When a catapult throws this drone into the air, it pushes on a double keel in the rear fuselage. The push has to spread into the outer shell on both sides through one level member.

- Datum: centre line, on the keels' top edges.
- Push: 1.6 kN forward, at 9 g.
- Two keels, each 4 mm thick, with inner faces 8.5 mm off centre, bear from below.
- Two upright frames, 4 mm thick, stand 161.8 mm apart. At this level both are solid from 20 to 56 mm off centre.
- The shell's inner faces are about 97 mm off centre at the rear frame and 108 mm at the front one, in a smooth curve.
- Three 9 mm aerials stand upright on it: two 86 mm to the left, 29 and 69 mm behind the front frame, and one 86 mm to the right, 49 mm behind it.
- Low mass; 40 a year.

The push runs in the plane of the member, so a flat plate in shear is the lightest answer. It is 4 mm plywood, cut on the laser.

Its long edges follow the shell, so glue can carry the load over the whole length. Each side takes 0.8 kN over 162 × 4 mm, which is 1.2 MPa. Two tenons at each end, from 26 to 50 mm off centre, locate the plate in the frames. Their corners are chamfered so that they find the slots.

Four 50 mm holes save weight. Along the line through two of them 62 mm of plate remains, and the shear there is 800 N / (62 × 4 mm) = 3.2 MPa. The strip over the keels stays whole for gluing. Three 9.2 mm holes hold the aerials.

The part in FreeCAD (millimetres):

```python
"""Keel deck."""

import math

import FreeCAD as App
import Part
from FreeCAD import Vector

LEFT, RIGHT = 1, -1
TOP, BOTTOM = 1, -1
BOND = 0.15  # glue line
PLAY = 0.1  # all round a tenon in its slot
HULL = (
    (-720, 8, -1, -12, -6, 0.7, 0.6),
    (-560, 38, 2, -78, -36, 0.86, 0.74),
    (-370, 73, 2, -166, -88, 0.93, 0.82),
    (-162, 101, -2, -250, -139, 0.95, 0.86),
    (0, 110, -7.5, -298, -159, 0.96, 0.88),
    (150, 113, -9, -324, -168, 0.96, 0.88),
    (280, 114, -9, -333, -171, 0.96, 0.88),
    (400, 112, -7, -322, -162, 0.96, 0.87),
    (525, 104, -8, -291, -146, 0.92, 0.82),
    (630, 91, -19, -256, -133, 0.84, 0.74),
    (730, 70, -41, -210, -120, 0.72, 0.64),
    (822, 40, -70, -150, -110, 0.56, 0.56),
)
SHELL, LEAN = 1.5, 0.022  # wall; draft at the crests
IN_HULL = SHELL + BOND
FRAME = 4
TAIL_FRAME_X = -161.8
BAY_REAR_X = 4
KEEL_Z = -188
AERIALS, AERIAL = {"radio": (-25, 86), "command": (-65, 86), "modem": (-45, -86)}, (9, 100)
TENONS = {"keel deck": ((26, 50),)}


def figure(points):
    """A flat polygon that faces up."""
    turn = sum(a[0] * b[1] - b[0] * a[1] for a, b in zip(points, (*points[1:], points[0])))
    corners = [Vector(x, y, 0) for x, y in (points if turn > 0 else points[::-1])]
    return Part.Face(Part.makePolygon(corners + corners[:1]))


def steps(a, b, count):
    return [a + (b - a) * k / (count - 1) for k in range(count)]


def bezier(poles, t):
    while len(poles) > 1:
        poles = [(a[0] + (b[0] - a[0]) * t, a[1] + (b[1] - a[1]) * t) for a, b in zip(poles, poles[1:])]
    return poles[0]


def meet(poles, index, value, reach=1.0):
    """Where along a curve, which runs one way in that coordinate, the coordinate has the value."""
    low, high, way = 0.0, reach, poles[-1][index] > poles[0][index]
    for _ in range(40):
        t = (low + high) / 2
        low, high = (t, high) if (bezier(poles, t)[index] < value) == way else (low, t)
    return t


def holes(d, *points):
    """Round holes through the deck."""
    return [Part.makeCylinder(d / 2, FRAME + 2, Vector(x, y, -1)) for x, y in points]


def hull_line(k):
    line = Part.BSplineCurve()
    line.interpolate(Points=[Vector(*row[k:k + 3]) for row in HULL], Parameters=[float(row[0]) for row in HULL])
    return line


HULL_LINES = [hull_line(k) for k in (1, 4)]


def hull_row(x):
    row = []
    for line in HULL_LINES:
        p = line.value(x)
        row += [p.x, p.y, p.z]
    return row


def quarter(x, face, inset=0):
    """Control points (y, z) of the section at x, from its widest line to the crest."""
    row, ahead = hull_row(x), hull_row(x + 1)
    under = lambda k: inset * math.hypot(1, ahead[k] - row[k])
    k = 1 if face == TOP else 2
    half, mid, full, high = row[0], row[3], row[3 + k], row[k] - row[3]
    outside = ((half, mid), (half - LEAN * full * abs(high), mid + full * high), (full * half, mid + high - face * LEAN * full * half), (0, mid + high))
    return [(y - a * under(0), z - face * b * under(k)) for (y, z), (a, b) in zip(outside, ((1, 0), (1, 0.55), (0.55, 1), (0, 1)))]


def hull_y(x, z, inset=0):
    poles = quarter(x, TOP if z > hull_row(x)[3] else BOTTOM, inset)
    return bezier(poles, meet(poles, 1, z))[0]


def tenons(name, shoulder, through):
    """On the plate's edge; through: the frame's thickness, negative at the rear. Their ends are chamfered to find the slots."""
    spans = TENONS[name]
    way = math.copysign(1, through)
    root, end = shoulder - way, shoulder + through - way * PLAY
    return [
        figure([(root, a), (end - way, a), (end, a + 1), (end, b - 1), (end - way, b), (root, b)]).extrude(Vector(0, 0, FRAME))
        for a, b in spans + tuple((-b, -a) for a, b in spans)
    ]


def between(rear, front):
    """From the front face of one frame to the rear face of the next."""
    return rear + FRAME + 0.05, front - 0.05


def make_keel_deck():
    """Leads the catapult's thrust from the keel into both flanks"""
    x0, x1 = between(TAIL_FRAME_X, BAY_REAR_X)
    edge = [(x, min(hull_y(x, z, IN_HULL) for z in (KEEL_Z, KEEL_Z + FRAME))) for x in steps(x0, x1, 9)]
    deck = figure(edge + [(x, -y) for x, y in edge[::-1]]).extrude(Vector(0, 0, FRAME))
    deck = deck.multiFuse(tenons("keel deck", x0, -FRAME) + tenons("keel deck", x1, FRAME)).removeSplitter()
    cutters = holes(50, *[(x, side * 48) for x in (-118, -46) for side in (LEFT, RIGHT)])
    cutters += holes(AERIAL[0] + 2 * PLAY, *AERIALS.values())
    return deck.cut(cutters)


result = make_keel_deck()
Part.show(result)
```
